At each large ring joint of a robot arm, eight countersunk screws and two open slots need a removable cover against dust and splashes. They sit in a round neck 110 mm across, which runs 13 mm from a shoulder to its end face; the screw mouths are 9.4 mm wide and centred 7 mm from the shoulder, and at some joints a turning housing begins 14.5 mm from it. The cover has to come on over a 116 mm barrel, stay put without fixings and come off for service, and with five joints in each arm, 125 are needed a year.

The cover must grow to pass a 116 mm barrel and then hold on a 110 mm neck, which calls for rubber. I slice a plain ring from NBR tube, so there is no mould to pay for.

Its free bore is 108.5 mm. On the neck it stays stretched by 1.4%, and that grip is its only fixing. Over the barrel it stretches by 7%.

At 14 mm wide it fills the neck from the shoulder, reaches 1 mm past the end face and stays 0.5 mm clear of the turning housing. Beside each screw mouth it bears on 2.3 mm of neck toward the shoulder, but only 0.8 mm toward the chamfered end face. The free outside is 116 mm, which makes the wall 3.75 mm. It covers the slots from outside, but not their ends toward the turning gap. There each slot stays open over 5 mm of width and 3 mm of depth, so the band alone doesn't keep dust and splashes out. At the joints with a turning housing I therefore have both slots filled with neutral-cure silicone, flush with the neck and its end face, and left to cure before the band goes on. Until then a strip of polyethylene in the 1.5 mm gap keeps the silicone off the housing. The filling closes the slots' ends. It stays in when the band comes off, and is cut out only to part the joint.

CAD program (build123d, mm):

```python
"""Large band. z = 0 is its middle, 7 mm from the neck's shoulder, and +z points to the neck's end face.
Beside a turning housing, the neck's two slots are filled with silicone before the band goes on."""

from types import SimpleNamespace
from build123d import *

STRETCH = 1.5


def columns(**table):
    """One set of named sizes for each column of a table."""
    return [SimpleNamespace(**dict(zip(table, column))) for column in zip(*table.values())]


LARGE_RING, FOREARM_RING, SMALL_RING = RINGS = columns(
    band=(14, 14, 8),
    band_d=(116, 100, 77),
    neck=(110, 94, 72),  # under the band
    socket=(98, 82, 62),
    lip=(6, 6, 5.5),  # the neck's end face
    spigot=(12, 12, 8.5),
    room=(94, 78, 59),  # the cored passage behind the socket
    screw=(4, 4, 3),
    screw_length=(12, 12, 10),
    screws=(8, 8, 8),
    screw_z=(0, 0, 0.8),
    pin=(5, 5, 3),  # twice as long as thick, and half of it in the spigot
    pin_z=(2, 2, 2.5),
)


def section(*corners):
    """Half the section of a round piece, from corners (diameter, z). A third number chamfers the corner, or rounds it if negative."""
    with BuildSketch(Plane.XZ) as half:
        Polygon(*[(d / 2, z) for d, z, *_ in corners], align=None)
        for d, z, size in (c for c in corners if len(c) == 3):
            corner = half.vertices().sort_by_distance((d / 2, z, 0))[0]
            if size > 0:
                chamfer(corner, size)
            else:
                fillet(corner, -size)
    return half.sketch


def annulus(bore, outside, low, high, edge=0):
    """The section of a plain ring."""
    broken = (edge,) if edge else ()
    return section(*[(d, z, *broken) for d, z in ((bore, low), (outside, low), (outside, high), (bore, high))])


ring = LARGE_RING

with BuildPart() as part:
    revolve(annulus(ring.neck - STRETCH, ring.band_d, -ring.band / 2, ring.band / 2))

result = part.part
```
